Four control units ride together in the front of a mobile robot, on one carrier that can be wired on the bench and lifted in whole. It sits on four rubber mounts with M6 threads at 280 x 240 mm, 15 mm above the floor plate.

From the carrier's centre, a computer goes at (-78, -56), a voltage converter at (-78, 56) and a safety controller at (76, 56) mm. Each has a foot of 130 x 84 mm with 4.5 mm holes at 118 x 70 mm and weighs up to 0.8 kg. A circuit board of 120 x 90 mm stands at (76, -56) on spacers with M3 studs, 6 mm long, at 110 x 80 mm. The computer gives off 25 W. The space is 330 x 280 mm. 200 are made a year.

The units bring their own feet, so the carrier only needs to be flat, tapped and a good conductor of heat. I use 6 mm aluminium plate without bends, laser cut, then drilled and tapped, since an M3 thread's 2.5 mm core hole is too narrow to laser cleanly through 6 mm. It spreads the computer's 25 W and gives an M4 screw six millimetres of thread, so no nuts are needed underneath, where they couldn't be held once the tray is in.

The plate is 310 x 270 mm with 12 mm corner radii. That puts the mount holes 15 mm from each edge and stays inside the space. Those four holes are 6.6 mm. They lie outside the units' feet, so the loaded tray can be screwed down from above.

Twelve M4 threads take the three units and four M3 threads the board's spacers.

The part in build123d (millimetres):

```python
"""Electronics tray."""

from build123d import *

SIDES = (-1, 1)  # left and right, or front and rear
CLEAR = {3: 3.4, 4: 4.5, 5: 5.5, 6: 6.6, 8: 9, 10: 11, 12: 13.5}
TRAY = (310, 270, 6)
TRAY_HOLES = (280, 240)
UNIT_HOLES = (118, 70)
COMPUTER_AT, CONVERTER_AT, SAFETY_AT, BOARD_AT = (-78, -56), (-78, 56), (76, 56), (76, -56)  # on the tray
BOARD_HOLES = (110, 80)


def corners(length, width, centre=(0, 0)):
    return [(centre[0] + i * length / 2, centre[1] + j * width / 2) for i in SIDES for j in SIDES]


def circles(d, points):
    """Takes round holes out of the open sketch."""
    with Locations(*points):
        Circle(d / 2, mode=Mode.SUBTRACT)


UNIT_SCREWS = [p for c in (COMPUTER_AT, CONVERTER_AT, SAFETY_AT) for p in corners(*UNIT_HOLES, c)]

with BuildPart() as tray:
    with BuildSketch():
        RectangleRounded(TRAY[0], TRAY[1], 12)
        circles(CLEAR[6], corners(*TRAY_HOLES))
        circles(4, UNIT_SCREWS)
        circles(3, corners(*BOARD_HOLES, BOARD_AT))
    extrude(amount=-TRAY[2])

result = tray.part
```
